On each arm of a spraying drone, two finned heat sinks with motor controllers sit above and below a carbon tube. A pair of these pieces holds them there; you design one.

The datum is the tube's axis. The tube is 45 mm outside with a 2 mm wall and must not be crushed or drilled here. A hinge is glued to its inner end and, once these pieces are on, a motor mount to its outer end. The heat sinks' inner faces lie 38 mm above and below the axis. One M5 screw comes through each on the centre line and reaches 8.4 mm past that face. Side guards stand 39 mm to either side. Along the arm there is 15 mm of room.

The pod weighs about 1 kg, half of it on this piece, so a 1 g jolt adds 5 N. Rotor vibration never stops, and spray mist gets everywhere. It must come off again for repair. Yearly need: 800.

With loads this small, grip and thread depth set the sizes. I use a ring in two equal halves, each with a flat end for its heat sink, milled from 6061 plate and anodised. At 800 a year a flat outline with one bore needs no special tooling. A cutter following the outline can't leave sharp inside corners, so where the ears meet the body they have a 1 mm radius, which stays 0.5 mm clear of the 7 mm screw head.

The bore is 45 mm, so it bears all round the thin tube. A 1.5 mm slit on each side parts the halves, and one M4 screw beside it, 29 mm from the axis, draws them together. Each half has one plain ear and one threaded ear, so one screw goes in from above and the other from below. The ring is milled whole and the slits are cut last, so the bore stays round while it is machined. The ears end at 34.5 mm, 4.5 mm inside the guards.

Thickness is 8 mm, which leaves 1.5 mm beside each M5 thread. The threads are 10 mm deep for 8.4 mm of screw, and about 3 mm of metal remains between the drilled hole and the tube.

The program draws one half; the other is the same piece turned half round the tube, so 800 rings take 1,600 halves. The two halves are there for repair. A ring with a single slit could leave the tube only over an end, and both ends carry glued fittings; a 1.5 mm slit can't let a 45 mm tube out. Here, once the heat sinks are off and both M4 screws are out, the halves lift away.

CAD program (build123d, mm):

```python
"""Pod clamp: one of the two equal halves of its ring."""

import math
from collections import namedtuple
from build123d import *

Drilling = namedtuple("Drilling", "at along d depth kind blind", defaults=("drill", False))
NX = (-1, 0, 0)
BOTH = (1, -1)
PITCH = {3: 0.5, 4: 0.7, 5: 0.8, 6: 1, 8: 1.25}  # ISO 261 coarse
CLEAR = {3: 3.4, 4: 4.5, 5: 5.5, 6: 6.6}  # ISO 273 medium
LEAD_IN = 0.5


def corners(x, y):
    """A point and its three mirror images."""
    return [(x, y), (-x, y), (-x, -y), (x, -y)]


def mirrored(half):
    """An outline from its half on the +u side."""
    return half + [(-p[0], *p[1:]) for p in half[::-1]]


def flipped(half):
    """An outline from its half on the +v side."""
    return half + [(p[0], -p[1], *p[2:]) for p in half[::-1]]


def tan(angle):
    return math.tan(math.radians(angle))


TUBE_D = 45
POD_CLAMP_T = 8
SINK_Z = 38
POD_CLAMP_SCREW_Y, POD_CLAMP_EAR, SLIT = 29, 9, 1.5
POD_CLAMP_HOLES = [Drilling((POD_CLAMP_T / 2, 0, 0), NX, TUBE_D, POD_CLAMP_T, "bore"),
                   *[Drilling((0, 0, s * SINK_Z), (0, 0, -s), 5, 10, "tap", True) for s in BOTH],
                   *[Drilling((0, s * POD_CLAMP_SCREW_Y, s * POD_CLAMP_EAR), (0, 0, -s), CLEAR[4], POD_CLAMP_EAR, "drill", True) for s in BOTH],
                   *[Drilling((0, s * POD_CLAMP_SCREW_Y, -s * POD_CLAMP_EAR), (0, 0, s), 4, POD_CLAMP_EAR, "tap") for s in BOTH]]
ADD = Mode.ADD
CUT = Mode.SUBTRACT
PLAN, SIDE, END = Plane.XY, Plane.XZ, Plane.YZ  # sketches in (x, y), (x, z) and (y, z)


def outline(points):
    """A closed sketch through (u, v) corners; a third number rounds that corner."""
    with BuildSketch() as sketch:
        Polygon(*[p[:2] for p in points], align=None)
        for u, v, radius in (p for p in points if len(p) == 3):
            fillet(sketch.vertices().sort_by_distance((u, v, 0))[0], radius)
    return sketch.sketch


def oblong(width, height, radius=0, at=(0, 0)):
    return outline([(at[0] + u, at[1] + v, radius) if radius else (at[0] + u, at[1] + v) for u, v in corners(width / 2, height / 2)])


def prism(sketch, plane, low, high, mode=ADD):
    """Extrudes a sketch between two coordinates of the axis that is square to its plane."""
    axis = Vector(*map(abs, plane.z_dir))
    extrude(Pos(axis * low) * (plane * sketch), amount=high - low, dir=axis, mode=mode)


def block(x, y, z, radius=0, mode=ADD):
    prism(oblong(abs(x[1] - x[0]), abs(y[1] - y[0]), radius, (sum(x) / 2, sum(y) / 2)), PLAN, min(z), max(z), mode)


def aim(point, way):
    """A place with its z along a direction."""
    return Plane(origin=point, z_dir=way).location


def turned(profile, at=Location(), mode=ADD):
    """Revolves (radius, z) corners about the z of a place."""
    revolve(at * (SIDE * outline(profile)), Axis(at), mode=mode)


def tap_drill(d):
    return round(d - PITCH[d] + 0.01, 1)


def drill(holes):
    """Cuts a table of holes. Bores have a lead-in, blind threads the deeper hole of their tap drill."""
    for hole in holes:
        r = hole.d / 2
        profile = [(r + LEAD_IN, 0), (r, LEAD_IN)] if hole.kind == "bore" or hole.kind == "ream" and hole.d > 8 else [(r, 0)]
        profile += [(r, hole.depth)]
        if hole.kind == "tap" and hole.blind:
            core, floor = tap_drill(hole.d) / 2, hole.depth + 2 * PITCH[hole.d]
            profile += [(core, hole.depth), (core, floor), (0, floor + core * tan(20))]
        else:
            profile += [(0, hole.depth)]
        turned([(0, 0), *profile], aim(hole.at, hole.along), CUT)


side, ear = TUBE_D / 2 + 1.5, POD_CLAMP_SCREW_Y + 5.5
quarter = [(ear, POD_CLAMP_EAR, 1), (side, POD_CLAMP_EAR, 1), (side, SINK_Z, 2)]  # the inside corner is left round by the cutter
with BuildPart() as clamp:
    prism(outline(flipped(mirrored(quarter))), END, -POD_CLAMP_T / 2, POD_CLAMP_T / 2)
    drill(POD_CLAMP_HOLES)
    block((-POD_CLAMP_T, POD_CLAMP_T), (-ear, ear), (-SINK_Z, SLIT / 2), mode=CUT)  # takes away the slits and the other half, which is alike

result = clamp.part
```
